Design the hard inner body of a hand punch's right grip; a soft rubber skin is added over its outer side and end.

- Datum: the handles' hinge. +y points to the jaws, +x outward.
- It pushes on from behind over a steel channel arm 8.2 mm wide, lying 0.7 mm behind the grip's middle plane. The arm's back is at x = 24.7. Its edge runs from x = 11.8 at y = -63 to 13.2 at y = -131, where it ends.
- Three barbs on that edge, 0.6 mm high and 4 mm long, have their steep faces at y = -96, -104 and -112.
- A lever's tail, 14 mm wide, enters the front and swings there on a rivet at x = 15.5, y = -27. The rivet's heads, up to 8.5 mm across, stand 1.3 mm out on each side of the tail, 16.6 mm over both.
- A wire loop holds the punch shut round the grip's end, which must be 17.2 mm thick with its skin.
- The hand squeezes with up to 400 N and must not slip forward.
- The grip stays on its own side of x = 0.
- 100,000 a year.

The grip must hold without screws, so the core is moulded in polypropylene, which gives enough to be pressed on. Its socket follows the arm's 1.2° taper and is 0.045 mm tight on the back and the edge. A rib on each side grips the walls by the same amount. One long slide forms the socket, pulled midway between the two tapered faces so that both have 0.6° of draft.

The barbs snap into three slits. These open through the rear face, so the mould forms them without further slides.

The front is a wide mouth for the lever's tail. A guard at y = -38 stands 14 mm beyond the shaft, with the skin on, and stops the hand.

The outer side is set back by about 1.3 mm along the shaft for the rubber. Two islands and a pocket in the guard key the skin.

CAD program (CadQuery, mm):

```python
"""Right grip core."""

import cadquery as cq
from math import atan2, degrees, dist, radians, tan

PLAY = 0.2  # between walls, and on the diameter of a pivot
SHEET = 2
NARROW = 14
ARM_SHEET = 1.2
ARM_BACK = 24.7
ARM_FOLD = (-23, -131)
ARM_SHIFT = (ARM_SHEET + PLAY) / 2  # each arm lies off the middle, so that their walls interleave
ARM_WIDTH = NARROW - 2 * (SHEET + PLAY + ARM_SHIFT)
ARM_TAPER = 1.2  # degrees between the arm's back and its edge, where the grip is wedged on
BARBS = (-96, -104, -112)
BARB_L = 4
ARM_EDGE = {y: 13.2 - (y - ARM_FOLD[1]) * tan(radians(ARM_TAPER)) for y in range(ARM_FOLD[1], 0)}
GRIP_R, GRIP_BACK, CROWN = 8.6, 28.5, 2.2
SHAFT = GRIP_BACK, GRIP_R, GRIP_R
GRIP_FRONT = [(-9, 1.6, 32.3, 11, 7), (-20, 1.6, 32.5, 11, 7), (-25, 1.6, 32.9, 11, 7.5), (-28.5, 1.6, 34.2, 11, 9),
              (-31.5, 1.6, 36.5, 11, 11.5), (-34, 1.6, 39.6, 11, 15), (-36, 1.6, 41.7, 11, 17), (-38.3, 1.6, 42.4, 11, 18),
              (-40, 1.8, 41.6, 11, 17), (-41.5, 2.2, 39.5, 10.9, 15), (-43.5, 2.9, 36.7, 10.8, 12.5), (-46, 3.8, 33.2, 10.6, 10),
              (-49, 5, 30.5, 10.2, 9), (-52, 6.2, 29.4, 9.8, 8.8), (-57, 7.6, 28.8, 9.1, 8.7), (-62, 8.5, *SHAFT), (-65, 8.8, *SHAFT)]
GRIP_SHAFT = [GRIP_FRONT[-1], (-78, 9.7, *SHAFT), (-100, 9.9, *SHAFT), (-118, 9.9, *SHAFT), (-129, 10.3, *SHAFT)]
GRIP_END = [GRIP_SHAFT[-1], (-132, 10.6, *SHAFT), (-135, 11.2, 28.3, 8.3, 8.3), (-137.5, 12.2, 27.4, 7.7, 7.6), (-139.8, 13.6, 25, 6, 5.8),
            (-141.2, 15.3, 20.5, 3, 2.5)]
UNDER_SKIN = [(-34, 6, 32, 9.7, 8), (-42, 6, 31.8, 9.5, 8), (-46, 7, 30.8, 9.2, 7.6), (-50, 8, 28.3, 8.7, 7.4), (-56, 9, 27.5, 7.9, 7.3),
              (-64, 10.2, 27.2, 7.3, 7.3), (-128, 11.5, 27.2, 7.3, 7.3), (-134, 12.5, 26.6, 6.9, 7), (-137, 13.6, 24.5, 5, 5)]
MOUTH = [(45, -8.6, 0), (14, -14.1, 1), (3.9, -37.2, 0.5), (-2, -35.5, 0), (-2, 5, 0), (45, 5, 0)]
SKIN_EDGE = [(46, -37.3, 0), (31, -38, 22), (19.5, -46.5, 17), (16.9, -64, 60), (17.6, -134, 5), (8, -134, 0), (8, -146, 0), (46, -146, 0)]
ISLAND, ISLAND_W = ((22.6, -66.5), (21.5, -87.8)), 3.9
GRIP_FIT = 0.045
SOCKET = [(-8, 2.4, 30.8, 9, 2, 6.4), (-38, 4.4, 30.4, 8.7, 2, 6.2), (-44, 6.1, 29.5, 7.4, 1.5, 5.9), (-51, 8.1, 25.4, 6.4, 1, 4.4),
          *((y, ARM_EDGE[y] + GRIP_FIT, ARM_BACK - GRIP_FIT, z, 0.4, z - 1.9) for y, z in ((-66, 5.9), (ARM_FOLD[1], 5.2))), (-134, 14.5, 23.5, 4, 0.4, 2.5)]
GUARD_POCKET = [(-46, 32.1, 39.6, 6.9, 0.5, 5.6), (-37.5, 32.3, 39.2, 6.7, 0.5, 5.6), (-31, 32.4, 33.8, 4.8, 0.5, 0.8)]  # keys the skin
SOCKET_RIB = [(16, -45), (17.4, -45), (19.4, -134), (16, -134)]
BARB_POCKET, POCKET_FLOOR, POCKET_PLAY = 1.2, 5.1, 0.3  # slits in the grip's rear face
DRAFT = 1.5


def outline(corners):
    """A flat closed wire through corners (x, y, radius)."""
    face = cq.Face.makeFromWires(cq.Wire.makePolygon([cq.Vector(x, y, 0) for x, y, _ in corners], close=True))
    for x, y, r in corners:
        if r:
            corner = min(face.Vertices(), key=lambda v: dist(v.toTuple(), (x, y, 0)))
            face = face.fillet2D(r, [corner])
    return face.outerWire()


def flowing(rows, count):
    """A smooth body through grip rows, resampled at even steps on curves that never overshoot them."""
    steps = [dist(a[:3], b[:3]) for a, b in zip(rows, rows[1:])]
    rates = [[(v - u) / h for u, v in zip(a, b)] for a, b, h in zip(rows, rows[1:], steps)]
    slopes = [rates[0], *([2 * p * q / (p + q) if p * q > 0 else 0 for p, q in zip(a, b)] for a, b in zip(rates, rates[1:])), rates[-1]]
    starts, sections = [sum(steps[:i]) for i in range(len(steps) + 1)], []
    for i in range(count + 1):
        s = starts[-1] * i / count
        k = sum(s >= start for start in starts[1:-1])
        t, h = (s - starts[k]) / steps[k], steps[k]
        y, x0, x1, z, back = [(1 + 2 * t) * (1 - t) ** 2 * a + t * t * (3 - 2 * t) * b + t * (1 - t) * h * ((1 - t) * p - t * q)
                              for a, b, p, q in zip(rows[k], rows[k + 1], slopes[k], slopes[k + 1])]
        outer, inner = (cq.Edge.makeEllipse(w, z, cq.Vector(x, y, 0), cq.Vector(0, 1, 0), cq.Vector(1, 0, 0), start, start + 180)
                        for x, w, start in ((x1 - back, back, -90), (x0 + CROWN, CROWN, 90)))
        sections.append(cq.Wire.assembleEdges([outer, cq.Edge.makeLine(outer.endPoint(), inner.startPoint()),
                                               inner, cq.Edge.makeLine(inner.endPoint(), outer.startPoint())]))
    return cq.Workplane(obj=cq.Solid.makeLoft(sections))


def grip_body():
    return flowing(GRIP_FRONT, 40).union(flowing(GRIP_SHAFT, 6)).union(flowing(GRIP_END, 12))


def cored(rows):
    """A room through socket rows."""
    sections = [outline([(x0, -z, r0), (x1, -z, r1), (x1, z, r1), (x0, z, r0)]).moved(cq.Location(cq.Plane.XZ((0, y, 0))))
                for y, x0, x1, z, r0, r1 in rows]
    return cq.Workplane(obj=cq.Solid.makeLoft(sections, True))


def skin_zone():
    """The room that the second shot may fill: behind the skin's edge, less the core and its islands."""
    lean = tan(radians(DRAFT))
    (xa, ya), (xb, yb) = ISLAND
    width = ISLAND_W + 0.4
    island = (
        cq.Workplane("XY")
        .center((xa + xb) / 2, (ya + yb) / 2)
        .slot2D(dist(*ISLAND) + width, width, degrees(atan2(yb - ya, xb - xa)))
        .extrude(14, taper=DRAFT)
    )
    half = cq.Solid.extrudeLinear(outline(SKIN_EDGE), [], cq.Vector(-lean, lean, 1) * 13)
    return (
        cq.Workplane(obj=half)
        .cut(island)
        .mirror("XY", union=True)
        .cut(flowing(UNDER_SKIN, 30))
        .union(cored(GUARD_POCKET))
    )


def socket():
    """The room for the arm and the lever's tail, with a rib that grips each wall of the arm."""
    room = cored(SOCKET)
    for way in (1, -1):
        z = way * (ARM_WIDTH / 2 - GRIP_FIT) - ARM_SHIFT
        room = room.cut(cq.Workplane("XY", origin=(0, 0, z)).polyline(SOCKET_RIB).close().extrude(way * 8))
    return room.union(cq.Workplane("XY").add(outline(MOUTH)).toPending().extrude(13, both=True))


def barb_pockets():
    """The slits beside the socket, open toward the rear (-z)."""
    slits = (
        cq.Sketch()
        .push([(ARM_EDGE[y], y - BARB_L / 2) for y in BARBS])
        .rect(2 * BARB_POCKET, BARB_L + 2 * POCKET_PLAY)
        .reset()
        .vertices()
        .fillet(0.3)
    )
    beyond = (
        cq.Workplane("XY")
        .polyline([(ARM_EDGE[y] + x, y) for x, y in ((0.2, -66), (0.2, ARM_FOLD[1]), (5, ARM_FOLD[1]), (5, -66))])
        .close()
        .extrude(12, both=True)
    )
    return (
        cq.Workplane("XY", origin=(0, 0, POCKET_FLOOR))
        .placeSketch(slits)
        .extrude(-(POCKET_FLOOR + GRIP_R + 1), taper=-0.6)
        .cut(beyond)
    )


result = grip_body().cut(skin_zone()).cut(socket()).cut(barb_pockets())
```
